Design the conductor that brings the end of a transformer's 120 V winding out to a cable. Positions are from the coil's centre, with z up and the front at -y.

- The winding ends in an aluminium strip, 160 × 0.7 mm, on the coil's front face at y = -178, z = -80 to 80. That joint is permanent.
- A paper wrap, up to z = 87, is wound over coil and conductor together.
- The cable is copper, 35 mm², with an M6 ring lug. It lies on an upward face at x = 18, y = -203, z = 105.5, and can be taken off.
- The M6 bolt pulls with about 5 kN, under washers 18 mm across.
- An earthed neutral bar passes beside it, its near edge at x = -5.5. Keep at least 4 mm of oil between them.
- 83.3 A continuous, in hot oil.
- Three per transformer, at 1,000 transformers a year.

One end is welded to aluminium strip and the other is bolted to a copper lug. I make the lead of aluminium, which welds to the strip, and tin the last 25 mm of the bolted end for the copper. The welded end stays bare, as tin would spoil the weld.

It is laser-cut from 3 mm sheet, 20 mm wide: 83.3 / 60 = 1.4 A/mm². Lying flat on the coil, it lifts the paper wrap by only 3 mm. It runs along all 160 mm of the strip, so that current leaves over the full width.

One bend turns it outward, 15.5 mm above the wrap's edge. The end is then a level pad, and the bolt can be reached from above and below.

The 6.6 mm hole is 10 mm from the end and from both sides, so the 18 mm washers bear fully. They spread 5000 N over 220 mm², or 23 MPa, which soft aluminium can hold. The pad's edge stays 13.5 mm from the neutral bar.

The model, in FreeCAD:

```python
"""Finish lead. y and z count from the coil's centre, x from the middle of the lead, which stands at x = 18 on the coil."""

import FreeCAD as App
import Part
from FreeCAD import Vector
from math import cos, pi, sin

CLEARANCE = {3: 3.4, 4: 4.5, 5: 5.5, 6: 6.6, 8: 9}  # ISO 273 medium, by the screw's size
LV_STRIP = (160, 0.7)
CORE_BUILD = 30
CORE_STRIP = 140
PACKER_T = 4
DUCT = 6
FORMER_T = 2
LV_BUILD = 15
BARRIER_T = 4
HV_BUILD = 46
LEAD_W = 20
LEAD_T = 3
LEAD_BEND = 5.5
LEAD_Z = 104
LEAD_Y = -203
LEAD_HOLE = CLEARANCE[6]
FORMER = (CORE_BUILD + 1, CORE_STRIP / 2 + PACKER_T, FORMER_T)


def over(layer, build, duct=0):
    return layer[0] + layer[2], layer[1] + layer[2] + duct, build


INNER_LV = over(FORMER, LV_BUILD, DUCT)
INNER_BARRIER = over(INNER_LV, BARRIER_T, DUCT)
HV_LAYER = over(INNER_BARRIER, HV_BUILD)
OUTER_BARRIER = over(HV_LAYER, BARRIER_T)
OUTER_LV = over(OUTER_BARRIER, LV_BUILD, DUCT)

y = -OUTER_LV[1] - LV_BUILD - LEAD_T / 2
bottom = -LV_STRIP[0] / 2
tip = LEAD_Y - 10
centre = Vector(-LEAD_W / 2, y - LEAD_BEND, LEAD_Z - LEAD_BEND)


def bend(radius):
    """The quarter bend from the upright leg to the flat one, as its start, middle and end."""
    return [centre + Vector(0, radius * cos(a), radius * sin(a)) for a in (0, pi / 4, pi / 2)]


outer = bend(LEAD_BEND + LEAD_T / 2)
inner = bend(LEAD_BEND - LEAD_T / 2)
outer_foot = Vector(centre.x, outer[0].y, bottom)
inner_foot = Vector(centre.x, inner[0].y, bottom)
outer_tip = Vector(centre.x, tip, outer[2].z)
inner_tip = Vector(centre.x, tip, inner[2].z)

section = Part.Wire([
    Part.LineSegment(outer_foot, outer[0]).toShape(),
    Part.Arc(*outer).toShape(),
    Part.LineSegment(outer[2], outer_tip).toShape(),
    Part.LineSegment(outer_tip, inner_tip).toShape(),
    Part.LineSegment(inner_tip, inner[2]).toShape(),
    Part.Arc(*reversed(inner)).toShape(),
    Part.LineSegment(inner[0], inner_foot).toShape(),
    Part.LineSegment(inner_foot, outer_foot).toShape(),
])
lead = Part.Face(section).extrude(Vector(LEAD_W, 0, 0))
lead = lead.cut(Part.makeCylinder(LEAD_HOLE / 2, 2 * LEAD_Z, Vector(0, LEAD_Y, 0)))

result = lead
Part.show(result)
```
